A spin-on oil filter hangs on the aluminium service cover of a vacuum pump. The connecting piece between them holds the filter and leads the cleaned oil back into the cover.

All distances count from the cover's seat for this piece, positive toward the filter.
- Cover: thread 3/4-16 UNF, 11 deep, over a core hole 18 deep. The seat is Ø28. From there a Ø7 drilling takes the oil on.
- Filter: its rubber gasket, Ø71, seats at +5. Its own 3/4-16 UNF thread starts there and is 20 long. Unfiltered oil enters through holes in its base, between radius 19 and 25, which must stay free.
- Pressure: 0.4 bar.
- The filter is unscrewed by hand at every oil change; this piece must then stay in the cover.
- Make 3,000 a year.

Two equal threads would let the filter take the piece out with it. A hexagon between them prevents this: it is tightened against the cover's seat with a socket, while the filter is only hand tight on its rubber.

- **Hexagon:** 22 across flats and 4 high. It ends 1 below the filter's gasket face, so the gasket seats first. Half a turn past contact then presses the rubber by 0.8. The usual three quarters would take 1.2 and jam the filter on the hexagon, which could bring the piece out with it, so the pump's instructions must say half a turn. Medium-strength thread locker on the cover's thread guards against a filter that is turned further all the same; a spanner still undoes it. Its corners reach radius 12.7, inside the Ø28 seat and clear of the filter's oil holes.
- **Threads:** 10 long into the cover, and to +21 on the other side, which puts 16 into the filter. A relief beside the hexagon lets each thread be cut fully and the shoulder sit flat.
- **Bore:** Ø12, or 113 mm² against 38 in the cover's drilling, so it does not throttle the oil.
- **Strength:** 0.04 MPa on Ø71 pulls with 158 N. The relief leaves 102 mm², so that is 1.6 MPa. Tightening loads the relief in the cover far more: 20 N m pulls with about 20 / (0.2 × 0.01905) = 5,200 N, or 51 MPa. The cold-drawn steel yields at over 300 MPa.

The piece is turned from 22 mm hexagon bar, which supplies the flats ready made. Free-cutting steel gives clean threads that stand repeated filter changes.

The model, in OpenSCAD:

```openscad
// Filter nipple.

$fn = 96;

THREAD_RELIEF = 1.6;  // pitches, in width and off the diameter
FILTER_THREAD = [19.05, 1.588];  // 3/4-16 UNF
NIPPLE_IN = 10;
NIPPLE_OUT = 21;
NIPPLE_COLLAR = 4;
NIPPLE_FLATS = 22;
NIPPLE_BORE = 12;
eps = 0.01;

function tenths(x) = round(10 * x) / 10;

function relief(size) = tenths(THREAD_RELIEF * size[1]);

function reversed(points) = [for (i = [len(points) - 1 : -1 : 0]) points[i]];

// An outside thread as [radius, z] corners, from its chamfered tip to the relief at its shoulder.
function threaded_end(size, tip, shoulder) =
    let (r = size[0] / 2,
         edge = tenths(0.7 * size[1]),
         way = sign(shoulder - tip),
         groove = relief(size))
    [[r - edge, tip],
     [r, tip + way * edge],
     [r, shoulder - way * groove],
     [r - groove / 2, shoulder - way * groove],
     [r - groove / 2, shoulder]];

// The chamfer of 30 degrees on a hexagon that lies along way from this face.
function hexagon_face(flats, at, way) =
    [[0.48 * flats, at], [0.6 * flats, at + way * 0.07 * flats]];

// The end in the cover and the end in the filter, each from its tip to the corners of the hexagon.
lower = concat(threaded_end(FILTER_THREAD, -NIPPLE_IN, 0),
               hexagon_face(NIPPLE_FLATS, 0, 1));
upper = concat(threaded_end(FILTER_THREAD, NIPPLE_OUT, NIPPLE_COLLAR),
               hexagon_face(NIPPLE_FLATS, NIPPLE_COLLAR, -1));

module hexagon_bar(flats, length) {
    cylinder(r = flats / 2 / cos(30), h = length, $fn = 6);
}

module from_hexagon_bar(flats, lower, upper) {
    bottom = lower[0][1];
    top = upper[0][1];
    intersection() {
        translate([0, 0, bottom - eps])
            hexagon_bar(flats, top - bottom + 2 * eps);
        rotate_extrude()
            polygon(concat([[0, bottom]], lower, reversed(upper), [[0, top]]));
    }
}

difference() {
    from_hexagon_bar(NIPPLE_FLATS, lower, upper);
    translate([0, 0, -NIPPLE_IN - eps])
        cylinder(d = NIPPLE_BORE, h = NIPPLE_IN + NIPPLE_OUT + 2 * eps);
}
```
